This upright spindle carries a Shore durometer at its lower end and a steel weight on top. Together they fall freely onto a rubber specimen, so drag in a reading should stay below 0.2 N.

Measure down from the weight's underside, in the raised position:
- **Arm:** from 16.5 to 56.5 mm, with a PTFE-lined bush, Ø12 mm bore and 10 mm long, flush at each end. The stroke is 16.5 mm, until the weight rests on the arm. The spindle goes in from above.
- **Durometer:** male M7 × 0.5 stem, mounting face at 70 mm.
- **Weight:** 37 mm high with a Ø9 mm bore, its lower mouth chamfered to Ø10 mm. An M5 lock screw enters from the top, reaches 11 mm below the weight's top face and bears on that face with a Ø12 mm collar. Loosened, it must let the spindle turn in the weight; tightened, it clamps the two.

Lifting 18.5 mm off centre puts 10.7 N × 18.5 / 30 = 6.6 N sideways on each bush. The other moving parts weigh 1.02 kg of the 1.1 kg allowed. Indoor use; 1,000 a year.

Low drag and a firm clamp on the weight decide this shape. It is turned from 11SMnPb30, which taps cleanly, and then ground to a single running diameter of 11.97 mm. The 0.03 mm of play lets it fall freely, yet over the arm's 40 mm it allows a lean of only 0.04°. Blackening adds almost nothing to the ground size. The drag is still to be tested.

The running length is 57 mm: 16.5 mm of stroke, 40 mm of arm and 0.5 mm over, so both bushes are always filled. Below it the nose drops to Ø11 mm and tapers to Ø9.4 mm, which leads it into the bushes from above. It has 9 mm of M7 × 0.5 thread.

On top, a Ø8.94 mm spigot turns in the weight's bore. It is 35 mm long, 2 mm short of the weight's top, so the lock screw's collar pulls the weight onto the shoulder and never lands on the spigot. Its M5 thread is 11 mm deep, and the screw uses 9 mm.

At 9.2 cm³ it weighs 72 g, within the 80 g left.

The model, in FreeCAD:

```python
"""Spindle."""

import FreeCAD as App
import Part
from FreeCAD import Vector

DOWN = App.Rotation(Vector(1, 0, 0), 180)
PITCH = {3: 0.5, 4: 0.7, 5: 0.8, 6: 1, 7: 0.5, 8: 1.25, 10: 0.75}  # M7 and M10 are fine threads
EDGE = 0.5  # usual chamfer
BUSH_BORE = 12
SPINDLE_D, SPINDLE_L = BUSH_BORE - 0.03, 70
NOSE_D, NOSE_L, NOSE_TIP_D, NOSE_TAPER = 11, 13, 9.4, 5
MOUNT_M, MOUNT_L = 7, 9  # M7 x 0.5, for the durometer's stem
SPIGOT_BORE = 9
SPIGOT_L = 35
LOCK_M = 5
LOCK_TAP = 11
SPIGOT_D = SPIGOT_BORE - 0.06


def tapped_hole(m, depth):
    """A blind thread that runs down from z = 0, drilled two pitches deeper, as a tool to subtract."""
    thread = Part.makeCylinder(m / 2, depth, Vector(0, 0, -depth))
    drill_depth = depth + 2 * PITCH[m]
    drill = Part.makeCylinder((m - PITCH[m]) / 2, drill_depth, Vector(0, 0, -drill_depth))
    return thread.fuse(drill).removeSplitter()


r, nose, end = SPINDLE_D / 2, NOSE_D / 2, -SPINDLE_L
points = [(0, end), (NOSE_TIP_D / 2, end), (nose, end + NOSE_TAPER), (nose, end + NOSE_L - EDGE), (r, end + NOSE_L),
          (r, 0), (SPIGOT_D / 2, 0), (SPIGOT_D / 2, SPIGOT_L - EDGE), (SPIGOT_D / 2 - EDGE, SPIGOT_L), (0, SPIGOT_L),
          (0, end)]
profile = Part.Face(Part.makePolygon([Vector(x, 0, z) for x, z in points]))
spindle = profile.revolve(Vector(0, 0, 0), Vector(0, 0, 1), 360)
spindle = spindle.cut(tapped_hole(LOCK_M, LOCK_TAP).translated(Vector(0, 0, SPIGOT_L)))
mount = App.Placement(Vector(0, 0, end), DOWN)
spindle = spindle.cut(tapped_hole(MOUNT_M, MOUNT_L).transformed(mount.toMatrix()))

result = spindle
Part.show(result)
```
